Design the plate that guides one end of a front idler's axle on a rubber-tracked underwater robot. One stands on either side of each track beam.

Datum: the beam's front end at mid-height; x forward, z up.

1. The beam's side is flat from z = -38 to 38.
2. The axle end is 25 mm thick. It works at x = 207 and must slide back 30 mm to let the belt on; it is fitted from the front.
3. A tensioning piece bears on the front end at x = 275, with M6 screws at z = ±45.
4. Cross plates between the pair are welded on at z = 50 to 62, above and below.
5. A roller of 104 mm diameter turns at x = -75, z = -106, in the plate's plane.
6. The belt's horns pass 138 mm from the axle.
7. Loads: 13 kN rearward from the tensioner, 4.6 kN upward from the axle.

80 a year, in gritty water.

This is a flat plate with an open slot, so laser-cut S355 suits it. The slot is 25.6 mm wide for the 25 mm axle and ends at x = 160, which lets the axle slide back 34 mm.

The thickness is set by the M6 threads in the front edge: 12 mm leaves 3 mm of steel on each side. They are tapped 15 mm deep. Stress is low. The 4.6 kN acts 47 mm ahead of the slot's end on an arm 59 mm deep: 216 N m / 7,000 mm³ = 31 MPa.

The plate rises to 72 and drops to 88 mm, past both cross plates, so each has a face to be welded to. At the rear it laps the beam by 70 mm. There its lower edge steps up to -38, and the step stands at x = -20, about 7.5 mm clear of the roller. The front corners stay about 107 mm from the axle, inside the horns.

The model, in build123d:

```python
"""Guide plate. About the axle's height; the idler's axle slides in the slot.

Drawn flat: x points forward from 315 mm behind the beam's front end, y is up, and z runs through the thickness.
"""

import math
from build123d import *

PITCH = {3: 0.5, 4: 0.7, 5: 0.8, 6: 1, 8: 1.25, 10: 1.5, 12: 1.75, 16: 2}
BRIDGE_THREAD = 15
BEAM_H = 100
BEAM_R = 12
GUIDE_T, GUIDE_FROM, GUIDE_STEP, GUIDE_TO, GUIDE_UP, GUIDE_DOWN = 12, 245, 295, 590, 72, 88
GUIDE_SLOT_FROM, GUIDE_SLOT_W = 475, 25.6
BRIDGE_BOLT = 45
UP = (Align.CENTER, Align.CENTER, Align.MIN)
X = Vector(1, 0, 0)
Z = Vector(0, 0, 1)
SIDES = (-1, 1)  # lower, upper


def frame(origin, z=Z, x=None):
    return Plane(origin, x_dir=x, z_dir=z).location


def outline(points):
    """The face inside corners (x, y), or (x, y, radius) where they are rounded."""
    spots, runs = [Vector(*p[:2]) for p in points], []
    for k, corner in enumerate(spots):
        radius = points[k][2] if len(points[k]) > 2 else 0
        back, on = (spots[k - 1] - corner).normalized(), (spots[(k + 1) % len(spots)] - corner).normalized()
        half = math.radians(back.get_angle(on)) / 2
        reach = radius / math.tan(half) if radius else 0
        runs.append((corner + back * reach, corner + (back + on).normalized() * (radius / math.sin(half) - radius) if radius else None, corner + on * reach))
    return closed(runs)


def closed(runs):
    """Joins arcs (start, middle, end) and corners (point, None, point) by straight lines into a face that looks up."""
    edges = []
    for (start, middle, end), following in zip(runs, runs[1:] + runs[:1]):
        if middle is not None:
            edges.append(Edge.make_three_point_arc(start, middle, end))
        if (following[0] - end).length > 1e-6:
            edges.append(Edge.make_line(end, following[0]))
    face = Face(Wire(edges))
    return face if face.normal_at().Z > 0 else -face


def plate(shape, thick, holes=(), windows=()):
    """A flat piece on z = 0. holes: (diameter, places); windows: faces that are cut out."""
    with BuildPart() as flat:
        with BuildSketch():
            add(shape)
            for window in windows:
                add(window, mode=Mode.SUBTRACT)
            for d, places in holes:
                with Locations(*places):
                    Circle(d / 2, mode=Mode.SUBTRACT)
        extrude(amount=thick)
    return flat.part


def bore(d, deep, places, way):
    """Holes from these places along a direction, in the part that is being built."""
    with Locations(*[frame(p, way) for p in places]):
        Cylinder(d / 2, deep, align=UP, mode=Mode.SUBTRACT)


def tap(d, deep, places, way):
    """Blind tapped holes: the thread, and the drilled hole that runs on under it."""
    bore(d, deep, places, way)
    bore(round(d - PITCH[d], 1), deep + 3 * PITCH[d], places, way)


BRIDGE_BOLTS = [(0, s * BRIDGE_BOLT) for s in SIDES]
GUIDE_TAPS = [(GUIDE_TO, z, GUIDE_T / 2) for _, z in BRIDGE_BOLTS]

half, way = BEAM_H / 2 - BEAM_R, GUIDE_SLOT_W / 2
with BuildPart() as guide:
    add(plate(outline([(GUIDE_FROM, -half, 6), (GUIDE_STEP, -half, 6), (GUIDE_STEP, -GUIDE_DOWN, 6), (GUIDE_TO, -GUIDE_DOWN, 10), (GUIDE_TO, -way, 2), (GUIDE_SLOT_FROM, -way, way),
                       (GUIDE_SLOT_FROM, way, way), (GUIDE_TO, way, 2), (GUIDE_TO, GUIDE_UP, 10), (GUIDE_FROM + 20, GUIDE_UP, 10), (GUIDE_FROM, half, 6)]), GUIDE_T))
    tap(6, BRIDGE_THREAD, GUIDE_TAPS, -X)

result = guide.part
```
